This fixed block carries a clean-room wafer arm's shoulder, 200 a year; heights start at the turning link's face, angles at +x, and the host is at −y. It holds a 65 x 10 mm crossed roller ring at height 25 to 35 under 11 N m of tilt, its 5 mm retainer below (eleven M3 on 72 mm), a 79.9 mm cable cover up to 20 (two M3 flush screws from outside, at 45° and 135° and height 21.5, go into lugs on its top), and at 38 a reducer housing with a 60 x 2.7 mm spigot and eight M4 on 73 mm. A back plate meets it at y −40.8 (M5 at x ±36, heights 19 and 30), a sheet cover surrounds it at radius 49.6, plugs up to 6 x 13 mm pass at −30°, where an M5 set screw at height 31 then presses a clamp on their cables, an M4 screw in the top face at x −42, y −17 holds the earth strap's lug, an optical switch stands at 210°, an M5 vacuum fitting enters from the host's side, and a 6 mm stop pin, 44.5 mm out and 10.6 high, sweeps 153° each way from 130° into 8 mm soft pads with up to about 1.7 kN.

The bearing and the reducer must share one axis, so the 65 mm seat and the 60 mm bore beyond it are cut from the link's side in one set-up. Milled 6061-T6 suits that and keeps the weight down.

The seat ends at a 3 mm thick shoulder. It is 9.85 mm deep, so the 10 mm ring stands 0.15 mm out and the retainer clamps the ring, not the block. Below it an 80 mm bore takes the cable cover.

The stop pin runs in a groove 7 mm wide and 10.2 deep, which leaves 0.4 mm over its tip. The groove widens into a pocket for a pad at each end. Both pockets lie toward the host, where the D-shaped outline leaves more metal behind them than its round side would.

A 7 x 29 mm slot passes the plugs. A rebate takes the back plate, and the vacuum port opens into the stop groove.

The model, in build123d:

```python
"""Bearing block. The bearing goes in from the link's side, against a shoulder whose bore centres the reducer housing."""

import math
from build123d import *

PITCH = {2: 0.4, 2.5: 0.45, 3: 0.5, 4: 0.7, 5: 0.8, 6: 1}
CLEAR = {2: 2.4, 2.5: 2.9, 3: 3.4, 4: 4.5, 5: 5.5}
FLUSH_HEAD = 6.72  # ISO 10642 M3
LEAD = 0.5  # lead-in chamfers
EDGE = 0.3  # broken edges


def polar(radius, angle):
    return radius * math.cos(math.radians(angle)), radius * math.sin(math.radians(angle))


def both_sides(x, *others):
    return [(side * x, other) for other in others for side in (-1, 1)]


HOUSING_R = 49.6
FLAT = 50.8
END_CORNER = 1
GAP = 0.8  # running gap between housing and link
BACK_T, BACK_Z = 10, 12.5
BACK_IN, BACK_MID = BACK_T - FLAT, BACK_T / 2 - FLAT
BLOCK_SCREWS = both_sides(36, 19, 30)
EARTH_X = -42
EARTH_ON_BLOCK = (EARTH_X, -17)
BLOCK_TOP, BLOCK_PLAY = 38, 0.2
ROLLER_OD = 65
ROLLER_B = 10
ROLLER_Z = 25
OUTER_SHOULDER = 60
COIL_R, COIL_TOP = 40, 20
COIL_SLOT, COIL_SLOT_R, COIL_SLOT_AT, COIL_SLOT_CORNER = (7, 29), 35, -30, 3.2  # passes the plugs, then takes a cable clamp
ANCHOR_Z = 31
ANCHOR_FACE = 49
ANCHOR_NOTCH = 12
ANCHOR_NOTCH_Z = 26
RETAINER_PCD = 72
RETAINER_NIP = 0.15  # the bearing's outer ring stands so far out of its seat, and is still clamped at its least width
RETAINER_SCREWS = [polar(RETAINER_PCD / 2, angle) for angle in range(0, 360, 30) if angle != COIL_SLOT_AT % 360]
EXHAUST, EXHAUST_L = (-30, 6.5), 16  # M5 port for the host's vacuum, which draws on the running gap through the stop groove
SHOULDER_SWITCH_R = 25.5
SHOULDER_SWITCH_AT = 210
BELL_PCD = 73
BELL_SCREWS = [polar(BELL_PCD / 2, angle) for angle in range(15, 360, 30) if all(abs(angle - gap) > 15 for gap in (SHOULDER_SWITCH_AT, COIL_SLOT_AT % 360))]
STOP_R = 44.5
STOP_AT = 40
STOP_PIN = 6
STOP_ANGLE, GROOVE_W, GROOVE_DEPTH = 153, 7, 10.2  # the pin meets a pad so far each way from its middle place, at 90 + STOP_AT
PAD_W = 8
PAD_ARC = 20
PAD_CORNER = 2.4
PAD_PLAY = 0.25
PAD_R, PAD_AT = STOP_R - GROOVE_W / 2 + PAD_PLAY + PAD_W / 2, STOP_ANGLE + math.degrees(math.asin(STOP_PIN / 2 / STOP_R)) + PAD_ARC / 2
CASSETTE_SCREWS, CASSETTE_SCREW_Z, CASSETTE_SUNK = (45, 135), 21.5, 0.2
SWITCH_HOLES = [(8.8, -5.5), (8.8, 5.5)]
TAPPED = {"strip": 8.5, "link clamp": 5.3, "socket": 6, "hub": 10.5, "ring": 6.5, "cup 14": 8.5, "cup 11": 5,
          "bell": 8.2, "switch": 5.8, "block": 9, "earth": 7.5, "wrap": 5.8, "end": 7, "spline 14": 6.5, "spline 11": 8,
          "barrel": 6.5, "can": 8, "post": 9, "retainer": 5.8, "stop": 6.5, "tool": 7.5, "exhaust": 6}
UP, DOWN = (Align.CENTER, Align.CENTER, Align.MIN), (Align.CENTER, Align.CENTER, Align.MAX)


def above(z, points=((0, 0),)):
    """Places on a face that looks toward +z."""
    return [Pos(x, y, z) for x, y in points]


def below(z, points=((0, 0),)):
    return [Pos(x, y, z) * Rot(180, 0, 0) for x, y in points]


def behind(y, points):
    return [Pos(x, y, z) * Rot(90, 0, 0) for x, z in points]


def radial(radius, z, *angles):
    """Places on a round face, looking outward."""
    return [Rot(0, 0, angle) * Pos(radius, 0, z) * Rot(0, 90, 0) for angle in angles]


def switch_holes(radius, angle):
    return [tuple(Vector(radius + x, y).rotate(Axis.Z, angle))[:2] for x, y in SWITCH_HOLES]


def drill_depth(d, depth):
    """The core hole under a blind thread."""
    return depth + 2 * PITCH[d]


def drilled(places, d, depth):
    with Locations(*places):
        Cylinder(d / 2, depth, align=DOWN, mode=Mode.SUBTRACT)


def tapped(places, d, depth):
    drilled(places, d, depth)
    drilled(places, d - PITCH[d], drill_depth(d, depth))


def countersunk(places, depth, sunk=0):
    drilled(places, CLEAR[3], depth)
    with Locations(*places):
        Cone(0, FLUSH_HEAD / 2 + sunk, FLUSH_HEAD / 2 + sunk, align=DOWN, mode=Mode.SUBTRACT)


def half_section(points):
    """A turned piece's section from (diameter, z) corners; a third number chamfers that corner."""
    with BuildSketch(Plane.XZ) as section:
        with BuildLine():
            Polyline(*[(d / 2, z) for d, z in chamfered(points)], close=True)
        make_face()
    return section.sketch


def chamfered(points):
    out = []
    for k, (d, z, *size) in enumerate(points):
        if not size:
            out.append((d, z))
            continue
        for other in (points[k - 1], points[(k + 1) % len(points)]):
            way = Vector((other[0] - d) / 2, other[1] - z).normalized() * size[0]
            out.append((d + 2 * way.X, z + way.Y))
    return out


def sector(radius, width, middle, arc, corner=0):
    """A piece of a ring with radial ends."""
    with BuildSketch() as piece:
        with BuildLine():
            inner, outer = [CenterArc((0, 0), radius + side * width / 2, middle - arc / 2, arc) for side in (-1, 1)]
            Line(inner @ 0, outer @ 0)
            Line(inner @ 1, outer @ 1)
        make_face()
        if corner:
            fillet(piece.vertices(), corner)
    return piece.sketch


def notch(radius, width, angle, corner=0):
    """Open to the outside from that radius on."""
    with BuildSketch() as cut:
        with PolarLocations(radius + 15, 1, angle):
            RectangleRounded(30, width, corner) if corner else Rectangle(30, width)
    return cut.sketch


def d_outline(radius, corner):
    with BuildSketch() as outline:
        with BuildLine():
            Polyline((-radius, 0), (-radius, -FLAT), (radius, -FLAT), (radius, 0))
            CenterArc((0, 0), radius, 0, 180)
        make_face()
        fillet(outline.vertices().group_by(Axis.Y)[0], corner)
    return outline.sketch


def stop_groove():
    """The pin's track, with a wider pocket at each end that keeps a pad in its place."""
    with BuildSketch() as groove:
        add(sector(STOP_R, GROOVE_W, 90 + STOP_AT, 2 * PAD_AT))
        for side in (-1, 1):
            add(sector(PAD_R, PAD_W + 2 * PAD_PLAY, 90 + STOP_AT + side * PAD_AT, PAD_ARC + 0.2, PAD_CORNER + 0.2))
    return groove.sketch


def coil_slot():
    with BuildSketch() as slot:
        with PolarLocations(COIL_SLOT_R + COIL_SLOT[0] / 2, 1, COIL_SLOT_AT):
            RectangleRounded(*COIL_SLOT, COIL_SLOT_CORNER)
    return slot.sketch


def anchor_notch():
    return notch(ANCHOR_FACE, ANCHOR_NOTCH, COIL_SLOT_AT, COIL_SLOT_CORNER)


ANCHOR_HOLE, ANCHOR_WALL = radial(ANCHOR_FACE, ANCHOR_Z, COIL_SLOT_AT), ANCHOR_FACE - COIL_SLOT_R - COIL_SLOT[0]
CASSETTE_HOLES, BLOCK_WALL = radial(HOUSING_R - BLOCK_PLAY, CASSETTE_SCREW_Z, *CASSETTE_SCREWS), HOUSING_R - BLOCK_PLAY - COIL_R
SEAT_MOUTH, SEAT_END = ROLLER_Z + RETAINER_NIP, ROLLER_Z + ROLLER_B
BLOCK_BORE = [(0, GAP), (2 * COIL_R, GAP), (2 * COIL_R, SEAT_MOUTH), (ROLLER_OD, SEAT_MOUTH, LEAD), (ROLLER_OD, SEAT_END), (OUTER_SHOULDER, SEAT_END),
              (OUTER_SHOULDER, BLOCK_TOP - EDGE), (OUTER_SHOULDER + 2 * EDGE, BLOCK_TOP), (0, BLOCK_TOP)]

with BuildPart() as block:
    extrude(Plane.XY.offset(GAP) * d_outline(HOUSING_R - BLOCK_PLAY, END_CORNER), BLOCK_TOP - GAP)
    with Locations((0, BACK_MID, BACK_Z)):  # rebate for the back plate
        Box(2 * HOUSING_R, BACK_T, BLOCK_TOP, align=UP, mode=Mode.SUBTRACT)
    revolve(half_section(BLOCK_BORE), Axis.Z, mode=Mode.SUBTRACT)
    extrude(Plane.XY.offset(GAP) * stop_groove(), GROOVE_DEPTH, dir=(0, 0, 1), mode=Mode.SUBTRACT)
    extrude(Plane.XY.offset(COIL_TOP) * coil_slot(), BLOCK_TOP, mode=Mode.SUBTRACT)
    extrude(Plane.XY.offset(ANCHOR_NOTCH_Z) * anchor_notch(), BLOCK_TOP, mode=Mode.SUBTRACT)
    drilled(ANCHOR_HOLE, 5, ANCHOR_WALL)  # M5
    countersunk(CASSETTE_HOLES, BLOCK_WALL + 1, CASSETTE_SUNK)
    tapped(behind(-FLAT, [EXHAUST]), 5, TAPPED["exhaust"])
    drilled(behind(-FLAT, [EXHAUST]), 5 - PITCH[5], EXHAUST_L)
    tapped(below(SEAT_MOUTH, RETAINER_SCREWS), 3, TAPPED["retainer"])
    tapped(above(BLOCK_TOP, BELL_SCREWS), 4, TAPPED["bell"])
    tapped(above(BLOCK_TOP, [EARTH_ON_BLOCK]), 4, TAPPED["earth"])
    tapped(above(BLOCK_TOP, switch_holes(SHOULDER_SWITCH_R, SHOULDER_SWITCH_AT)), 2, TAPPED["switch"])
    tapped(behind(BACK_IN, BLOCK_SCREWS), 5, TAPPED["block"])

result = block.part
```
